Each arm of a six-rotor drone sits in a thin metal sleeve, gripped between the two jaws of a flat frame plate. Under load the jaws want to spread and the sleeve to go oval. This part prevents both.

- Sleeve: 37 mm outside, wall 0.95 mm. Its axis is the datum and lies in the plate's middle plane.
- Plate: 5 mm thick. Each jaw ends in a prong that stands 5 mm proud of the plate's end, from 18.6 to 22 mm off the axis, above and below.
- Room: 70 mm across and 7 mm along the axis from the plate's end.
- Load: 45 N of thrust, 540 mm further out. The sleeve's inner end is 34.5 mm behind this part's middle, so the sleeve presses here with up to 45 x 540 / 34.5 + 45 = 750 N, up or down. A hard landing can double that.
- 600 a year.

The prongs need closing from outside and the sleeve needs support all round, so one closed ring does both. It is 5 mm thick, as long as the prongs, and bored 37.2 mm, which leaves 0.1 mm all round for adhesive.

Two slots, 5.4 mm wide, run out from the bore to 22.1 mm and take the prongs. Their corners have round reliefs, since a router can't cut them square and the prongs' edges are sharp.

A plain ring of 43 mm would have no metal left beyond the slots. I draw its top and bottom out to rounded crowns, 26.7 mm from the axis, so about 4 mm stays over each prong. The sides are 2.9 mm thick. Together they carry 750 N on 2 x 14.5 mm², which is 26 MPa of plain tension, and up to twice that in a hard landing. Bending adds to that and is to be tested, so I take strong 7075.

It is routed from plate in one set-up, so slots and bore are true to each other. Clear anodising, left unsealed, gives the adhesive a key.

CAD program (CadQuery, mm):

```python
"""Jaw ring. Ties the two jaws of a frame plate (the rib) together round the sleeve, and takes the arm's load all round the sleeve's thin wall.
z runs outward along the sleeve's axis from the plate's end; y is up."""

import math
import cadquery as cq


def sin(a):
    return math.sin(math.radians(a))


def cos(a):
    return math.cos(math.radians(a))


GLUE = 0.1
SIDE_R = 78
SKIN_BOND = 1
FLOOR_Z = -SIDE_R - SKIN_BOND
RIB_T = 5
RIB_HEEL = 132
RIB_TIP = 257
RELIEF = 1.6
RIB_BACK = [(RIB_HEEL, FLOOR_Z), (RIB_HEEL, -74), (167, -71), (199, -54), (RIB_TIP, -22)]
JAW_RING_D = 43
JAW_RING_T = 5
JAW_RING_CROWN = 9
PRONG_Z = -RIB_BACK[-1][1]
PRONG_PLAY = 0.4
SLEEVE_D = 37

width, floor = RIB_T + PRONG_PLAY, PRONG_Z + GLUE
x, y = JAW_RING_D / 2 * cos(45), JAW_RING_D / 2 * sin(45)

plate = (
    cq.Workplane("XY")
    .moveTo(x, y)
    .lineTo(0, 2 * y)
    .lineTo(-x, y)
    .threePointArc((-JAW_RING_D / 2, 0), (-x, -y))
    .lineTo(0, -2 * y)
    .lineTo(x, -y)
    .threePointArc((JAW_RING_D / 2, 0), (x, y))
    .close()
    .extrude(JAW_RING_T)
    .edges("|Z")
    .edges(">Y or <Y")
    .fillet(JAW_RING_CROWN)
)
bore = cq.Workplane("XY").circle(SLEEVE_D / 2 + GLUE).extrude(JAW_RING_T)
slot = cq.Workplane("XY").rect(width, 2 * floor).extrude(JAW_RING_T)
reliefs = (
    cq.Workplane("XY")
    .rarray(width - 2 * RELIEF * cos(45) + GLUE, 2 * (floor - RELIEF * sin(45)) + GLUE, 2, 2)
    .circle(RELIEF)
    .extrude(JAW_RING_T)
)

result = plate.cut(bore).cut(slot).cut(reliefs)
```
